Two sealed ball bearings, 15 x 32 x 9 mm, carry the axle of a rope-running wheel. They sit in one housing bore of 31.99 mm. The front bearing's outer ring rests on a shoulder; the rear one has none. Design the piece that passes the rear ring's side thrust on to the front ring.

Requirements:
- 28 mm between the facing sides of the bearings, equal to the spacing of the inner rings.
- It goes in by hand after the front bearing and stands still.
- A sleeve of up to 22 mm diameter turns with the axle inside it.
- Side thrust: at worst 170 N, the robot's whole weight.
- Yearly need: 40 pieces.

One straight bore with a loose sleeve in it is simpler than a housing with a second shoulder, which would have to be bored from both ends. The sleeve is turned from 6061-T6 bar, 28 mm long to match the inner rings' spacing.

Its outside is 31.9 mm, so it drops into the 31.99 mm bore by hand and still lies centred. The 28 mm bore leaves 3 mm all round to the turning sleeve and a wall of nearly 2 mm, which stands on the outer rings only.

With 0.3 mm chamfers the end faces measure 127 mm². A thrust of 170 N presses them with 1.3 MPa, so the wall is set by handling and turning, not by load.

The model, in build123d:

```python
"""Outer spacer."""

from build123d import *

AXLE_BEARINGS = (-10, -47)


def outline(points, plane=Plane.XY, radius=0):
    """A closed sketch through points; a third number is that corner's radius or, if negative, its chamfer."""
    with BuildSketch(plane) as sketch:
        with BuildLine():
            Polyline(*[p[:2] for p in points], close=True)
        make_face()
        for p in points:
            if r := p[2] if len(p) > 2 else radius:
                (fillet if r > 0 else chamfer)(sketch.vertices().sort_by_distance((*p[:2], 0))[0], abs(r))
    return sketch.sketch


def turned(points):
    """Revolves a half section of (radius, z) about z."""
    revolve(outline(points, Plane.XZ), Axis.Z)


bore = 28
outside = 31.9
length = AXLE_BEARINGS[0] - AXLE_BEARINGS[1] - 9
edge = 0.3

with BuildPart() as ring:
    turned([(bore / 2, 0), (outside / 2, 0), (outside / 2, length), (bore / 2, length)])
    if edge:
        chamfer(ring.edges().filter_by(GeomType.CIRCLE), edge)

result = ring.part
```
